A motor's cable leaves sideways through a two-part block on its rear cap. This is the half next to the stator. Datum: the plane where the halves meet, through the cable's axis; heights run from the motor's axis.

- Cable: 7.4 mm, soft jacket, pulled outward with 60 N; its leads go on inward.
- Cap: surface at 29.84 mm on the plane, rising 1° toward the stator, which starts 9 mm away.
- Notch in the cap: 12 mm wide at height 30 mm on the plane, flanks at 30° and wider inward, opening 2.5° a side toward the stator.
- Under the notch: the winding's plastic wall, up to height 26 mm.
- Other half: two tongues, 4.3 × 1.5 mm and 1.5 mm long, at ±6.2 mm, height 34 mm; two 2.2 mm tapping screws at ±10.6 mm, same height, entering 5.5 mm.
- Top at most 42 mm.
- Insulating, flame-retardant, 20,000 a year.

The pull has to pass from jacket to block to cap without glue. Half of a 7.2 mm passage squeezes the 7.4 mm jacket, and three ribs at 6.4 mm bite 0.5 mm into it. The mouth flares by 14° a side, so the cable can lean that far before it meets the rim. A cable bent further lies on the rim, and a sharp one would cut into the soft jacket: it is rounded to 1 mm. The other half has the rest of the rim, and its designer is asked for the same 1 mm.

Below, a dovetail neck follows the notch with 0.15 mm of play. A small crush rib on each flank stands 0.03 mm past that play and stops any rattle. The underside is relieved over the middle 19 mm, so that the block stands on its two ends: by 0.5 mm at the plane but, because of the draft, only 0.19 mm at the stator's end. A relief of 0.35 mm at the plane would leave 0.04 mm there; a moulding is not that flat, and the middle might touch.

It is moulded in a flame-retardant (V-0) grade of PBT-GF30, 29 mm wide, with its top at 38 mm, and stops 0.15 mm short of the stator. Two pockets, 4.6 × 1.8 mm, thin the thick sides and also receive the tongues. The screws cut their thread in 1.75 mm pilot holes, 6.5 mm deep.

The model, in FreeCAD:

```python
"""Outlet body. The halves meet on z = 0, y is the height from the motor's axis, and the stator lies toward -z."""

import math
import FreeCAD as App
import Part
from FreeCAD import Vector

FRAME = 60
FRONT_L = 11
STACK_L = 61
STACK_FRONT = -FRONT_L
STACK_REAR = STACK_FRONT - STACK_L
OUTER_DRAFT = 1
INNER_DRAFT = 2.5
LEAD_IN = 0.4
NOTCH_W, NOTCH_FLARE = 12, 30  # dovetail for the outlet: width at the top face, angle of its sides
CABLE_X = -81
OUTLET_W, OUTLET_H, OUTLET_R, OUTLET_EDGE_R, OUTLET_DRAFT = 29, 8, 2, 1, 1
OUTLET_SEAT = FRAME / 2 - (STACK_REAR - CABLE_X) * math.tan(math.radians(OUTER_DRAFT))  # it stands on the rear cap
OUTLET_Y, OUTLET_TOP = FRAME / 2 + OUTLET_H / 2, FRAME / 2 + OUTLET_H
NECK_Y = 26.8
NECK_PLAY = 0.15
OUTLET_BODY_L = STACK_REAR - CABLE_X - NECK_PLAY
CRUSH_Y, CRUSH_W, CRUSH = 28.4, 0.6, 0.03  # the neck has the notch's taper, and a crush rib on each flank takes up the play
UNDERSIDE_W, UNDERSIDE_H = 19, 0.5  # the body is relieved beside its neck, and stands on its two ends; the draft leaves 0.19 at the stator's end
PASSAGE_D, GRIP_D, GRIP_YS, MOUTH_D = 7.2, 6.4, (28.6, 30.8, 33), 9.4  # the passage squeezes the jacket, three ribs bite 0.5 into it, and the mouth is flared
MOUTH_R = 1  # on the mouth's rim, where a bent cable lies
OUTLET_SCREW_X = 10.6
OUTLET_PILOT_D = 1.75
OUTLET_PILOT_H = 6.5
OUTLET_HOLE_D = 2.5
CORING_X = 6.2
CORING_W = 1.8
CORING_H = 4.6
CORING_FLOOR = 1.8
CORING_R = 0.5


def tan(angle):
    return math.tan(math.radians(angle))


def turned(x, y, angle):
    c, s = math.cos(math.radians(angle)), math.sin(math.radians(angle))
    return x * c - y * s, x * s + y * c


def corners(x, y):
    return [(x, y), (-x, y), (-x, -y), (x, -y)]


def rounded_outline(points, inset=0, z=0):
    """A wire through (x, y, corner radius), anticlockwise, with its sides moved in by the inset."""
    up = Vector(0, 0, 1)
    bends = []
    for i, (x, y, radius) in enumerate(points):
        here = Vector(x, y, z)
        before = Vector(points[i - 1][0], points[i - 1][1], z)
        following = points[(i + 1) % len(points)]
        after = Vector(following[0], following[1], z)
        a = (here - before).normalize()
        b = (after - here).normalize()
        inward = (up.cross(a) + up.cross(b)) * (1 / (1 + a.dot(b)))
        corner = here + inward * inset
        if radius:
            r = radius - inset
            setback = r * math.tan(a.getAngle(b) / 2)
            centre = corner + inward * r
            middle = centre + (corner - centre).normalize() * r
            bends.append((corner - a * setback, middle, corner + b * setback))
        else:
            bends.append((corner,))
    edges = []
    for i, bend in enumerate(bends):
        if len(bend) == 3:
            edges.append(Part.Arc(*bend).toShape())
        edges.append(Part.LineSegment(bend[-1], bends[(i + 1) % len(bends)][0]).toShape())
    return Part.Wire(edges)


def drafted(points, amount, angle):
    """A level section drawn up or down by amount; its sides lean in by the angle."""
    return Part.makeLoft([rounded_outline(points), rounded_outline(points, abs(amount) * tan(angle), amount)], True, True)


def dovetail(inset, low, high, rib=0.0):
    """Section of the outlet's neck between two distances from the axis; it is wider inside, so that a pull can't lift it out."""
    def flank(y, proud=0.0):
        x, lift = turned(proud, 0, NOTCH_FLARE)
        return NOTCH_W / 2 - inset / math.cos(math.radians(NOTCH_FLARE)) + (FRAME / 2 - y) * tan(NOTCH_FLARE) + x, y + lift
    crest = [flank(CRUSH_Y - CRUSH_W), flank(CRUSH_Y - CRUSH_W / 2, rib), flank(CRUSH_Y + CRUSH_W / 2, rib), flank(CRUSH_Y + CRUSH_W)] if rib else []
    half = [flank(low), *crest, flank(high)]
    return [(x, y, 0) for x, y in half] + [(-x, y, 0) for x, y in half[::-1]]


def cable_passage():
    bore, crest = PASSAGE_D / 2, GRIP_D / 2
    ribs = [point for y in GRIP_YS for point in ((bore, y - 0.7), (crest, y - 0.3), (crest, y + 0.3), (bore, y + 0.7))]
    points = [(0, NECK_Y - 1), (bore, NECK_Y - 1), *ribs, (MOUTH_D / 2, OUTLET_TOP + 0.2), (0, OUTLET_TOP + 0.2), (0, NECK_Y - 1)]
    profile = Part.Face(Part.makePolygon([Vector(x, y, 0) for x, y in points]))
    return profile.revolve(Vector(0, 0, 0), Vector(0, 1, 0), 360)


def outlet_block(length):
    """What shows of one half, which lies below z = 0; the edges that lie on the cap are left sharp."""
    half = OUTLET_W / 2
    section = [(half, OUTLET_TOP, OUTLET_R), (-half, OUTLET_TOP, OUTLET_R), (-half, OUTLET_SEAT, 0), (half, OUTLET_SEAT, 0)]
    block = drafted(section, -length, OUTLET_DRAFT)
    rim = [e for e in block.Edges
           if all(abs(v.Z + length) < 1e-4 for v in e.Vertexes) and e.CenterOfMass.y > OUTLET_SEAT + 1]
    return block.makeFillet(OUTLET_EDGE_R, rim)


def outlet_neck(length, lean):
    return drafted(dovetail(NECK_PLAY, NECK_Y, OUTLET_SEAT + 0.6, NECK_PLAY + CRUSH), -length, lean)


def round_neck():
    """The room round the body's neck, which narrows toward the stack: the mould's core reaches down into it."""
    top = OUTLET_SEAT + UNDERSIDE_H
    return drafted([(x, top - 4 + y, 0) for x, y in corners(UNDERSIDE_W / 2, 4)], -OUTLET_BODY_L, OUTLET_DRAFT)


def outlet_body_blank():
    block = outlet_block(OUTLET_BODY_L).cut(round_neck())
    return block.fuse(outlet_neck(OUTLET_BODY_L, -INNER_DRAFT)).removeSplitter()


def coring_outline(x, inset, z):
    r, reach = CORING_W / 2 - inset, (CORING_H - CORING_W) / 2
    top, bottom = OUTLET_Y + reach, OUTLET_Y - reach
    return Part.Wire([
        Part.Arc(Vector(x + r, top, z), Vector(x, top + r, z), Vector(x - r, top, z)).toShape(),
        Part.LineSegment(Vector(x - r, top, z), Vector(x - r, bottom, z)).toShape(),
        Part.Arc(Vector(x - r, bottom, z), Vector(x, bottom - r, z), Vector(x + r, bottom, z)).toShape(),
        Part.LineSegment(Vector(x + r, bottom, z), Vector(x + r, top, z)).toShape(),
    ])


def coring(x):
    depth = OUTLET_BODY_L - CORING_FLOOR
    core = Part.makeLoft([coring_outline(x, 0, 0), coring_outline(x, depth * tan(OUTLET_DRAFT), -depth)], True, True)
    floor = [e for e in core.Edges if all(abs(v.Z + depth) < 1e-4 for v in e.Vertexes)]
    return core.makeFillet(CORING_R, floor)


body = outlet_body_blank().cut(cable_passage())
mouth = Part.Vertex(0, OUTLET_TOP, -MOUTH_D / 2)
body = body.makeFillet(MOUTH_R, [min(body.Edges, key=lambda e: e.distToShape(mouth)[0])])
for side in (-1, 1):
    body = body.cut(coring(side * CORING_X))
    x = side * OUTLET_SCREW_X
    body = body.cut(Part.makeCone(OUTLET_PILOT_D / 2 - 0.03, OUTLET_PILOT_D / 2 + 0.03, OUTLET_PILOT_H, Vector(x, OUTLET_Y, -OUTLET_PILOT_H)))
    body = body.cut(Part.makeCone(OUTLET_PILOT_D / 2, OUTLET_HOLE_D / 2, LEAD_IN, Vector(x, OUTLET_Y, -LEAD_IN)))

result = body
Part.show(result)
```
